- Carries a picker's overhanging beam in a column and lets it swing 90°.
- Datum: outer face of the front bearing; "out" means toward the beam.
- Front bearing 6010 (50 × 80 × 16), 0 to 16 mm in. Rear bearing 6009 (45 × 75 × 16), 98 to 114 mm in, held by a KM9 lock nut, M45 × 1.5, set with thread lock instead of a tab washer. A spacer sits between the inner rings.
- Bearing cap with a 75 mm bore, to 7 mm out.
- Beam root: 48 to 70 mm out, 40 mm bore, four M8 screws on a 60 mm circle, one 6 mm dowel at 30 mm radius.
- Seven hoses (two of 8, two of 6, three of 4 mm) and three 3 mm leads run along the axis and must leave sideways between cap and root. A 1 mm rubber edging covers the edge they bend over.
- Load: 190 N acting 320 mm out; the swing cylinder adds 962 N across the shaft, 34 mm out.
- 400 a year.

The hoses decide the form: a tube with a 30 mm bore, and a window in its side between cap and root. I turn it from C45 and chrome it.

The window is 32 mm long and 28 mm wide with rounded corners, in a 50 mm neck. Its worst case is when it faces down. The section modulus is then about 4,800 mm³, and the 190 N load and the cylinder together bend it with at most 90 N m, so the stress is about 19 MPa.

A 57 mm collar, 4 mm wide, locates the front bearing. Behind it the diameters step down, 50 then 45 mm, so the bearings and spacer go on from the rear, and the M45 thread draws them together.

On the beam side a 74 mm flange, 10 mm thick, takes the four M8 threads and the pressed dowel. A 39.9 mm spigot, 22 mm long, centres the root, so the screws only clamp. The bore's ends are chamfered to spare the hoses, and the rubber edging covers the window's edge.

CAD program (CadQuery, mm):

```python
"""Swing shaft. Hollow: the beam's hoses pass through it and leave by the window. z runs along the axis, inward; the front bearing's outer face is at z = -56."""

import cadquery as cq

FREE_PLAY = 0.1
PRESS = 0.02
LEAD_IN = 0.5
HUB_X = (-56, 60)
FRONT_BEARING, REAR_BEARING = (50, 80, 16), (45, 75, 16)  # 6010 and 6009
REAR_BEARING_X, SHAFT_END, SHAFT_BORE, SHAFT_SEAT, COLLAR_D, COLLAR_T = 42, 70, 30, 40, 57, 4
SHAFT_WINDOW_X = -77
SHAFT_WINDOW = (32, 28, 6.5)
FLANGE_D, FLANGE_T, FLANGE_PCD, FLANGE_PIN = 74, 10, 60, 6  # behind the root
FLANGE_BOLT = 8
ROOT_X = -126
ROOT_T = 22

SHAFT_NUT_X, FLANGE_X = REAR_BEARING_X + REAR_BEARING[2], ROOT_X + ROOT_T
SHAFT_NECK = (50, FLANGE_X + FLANGE_T, HUB_X[0] - COLLAR_T)
SHAFT_RELIEF = (42.7, SHAFT_NUT_X - 4, SHAFT_NUT_X - 1)  # behind the M45 x 1.5 thread

# (diameter, z) corners
SWING_SHAFT = [
    (SHAFT_SEAT - FREE_PLAY - 2, ROOT_X), (SHAFT_SEAT - FREE_PLAY, ROOT_X + 1), (SHAFT_SEAT - FREE_PLAY, FLANGE_X), (FLANGE_D - 1, FLANGE_X), (FLANGE_D, FLANGE_X + LEAD_IN),
    (FLANGE_D, SHAFT_NECK[1] - LEAD_IN), (FLANGE_D - 1, SHAFT_NECK[1]),
    (SHAFT_NECK[0], SHAFT_NECK[1]), (SHAFT_NECK[0], SHAFT_NECK[2]), (COLLAR_D, SHAFT_NECK[2]), (COLLAR_D, HUB_X[0]),
    (FRONT_BEARING[0] + 0.01, HUB_X[0]),
    (FRONT_BEARING[0] + 0.01, HUB_X[0] + FRONT_BEARING[2]), (49.6, HUB_X[0] + FRONT_BEARING[2] + 1), (49.6, REAR_BEARING_X - 3),
    (47.6, REAR_BEARING_X - 2), (REAR_BEARING[0] + 0.01, REAR_BEARING_X - 2), (REAR_BEARING[0] + 0.01, SHAFT_RELIEF[1]),
    (SHAFT_RELIEF[0], SHAFT_RELIEF[1]), (SHAFT_RELIEF[0], SHAFT_RELIEF[2]),
    (REAR_BEARING[0], SHAFT_RELIEF[2]), (REAR_BEARING[0], SHAFT_END - 1), (REAR_BEARING[0] - 2, SHAFT_END)]
SWING_SHAFT_BORE = [(SHAFT_BORE + 3, ROOT_X), (SHAFT_BORE, ROOT_X + 1.5), (SHAFT_BORE, SHAFT_END - 1.5), (SHAFT_BORE + 3, SHAFT_END)]

shaft = (
    cq.Workplane("XZ")
    .polyline([(d / 2, z) for d, z in SWING_SHAFT + SWING_SHAFT_BORE[::-1]])
    .close()
    .revolve(360, (0, 0), (0, 1))
)

window = (
    cq.Workplane("XY", origin=(0, 0, SHAFT_WINDOW_X))
    .box(30, SHAFT_WINDOW[1], SHAFT_WINDOW[0], centered=(False, True, True))
    .edges("|X")
    .fillet(SHAFT_WINDOW[2])
)

# The flange's holes are drilled from the root side; the pin's has a lead-in.
flange_face = cq.Workplane(cq.Plane(origin=(0, 0, FLANGE_X), xDir=(1, 0, 0), normal=(0, 0, -1)))
pin_d = FLANGE_PIN - PRESS

result = (
    shaft.cut(window)
    .copyWorkplane(flange_face)
    .polarArray(FLANGE_PCD / 2, 45, 360, 4)
    .hole(FLANGE_BOLT, FLANGE_T)
    .copyWorkplane(flange_face)
    .pushPoints([(FLANGE_PCD / 2, 0)])
    .cskHole(pin_d, pin_d + 2 * LEAD_IN, 90, FLANGE_T)
)
```
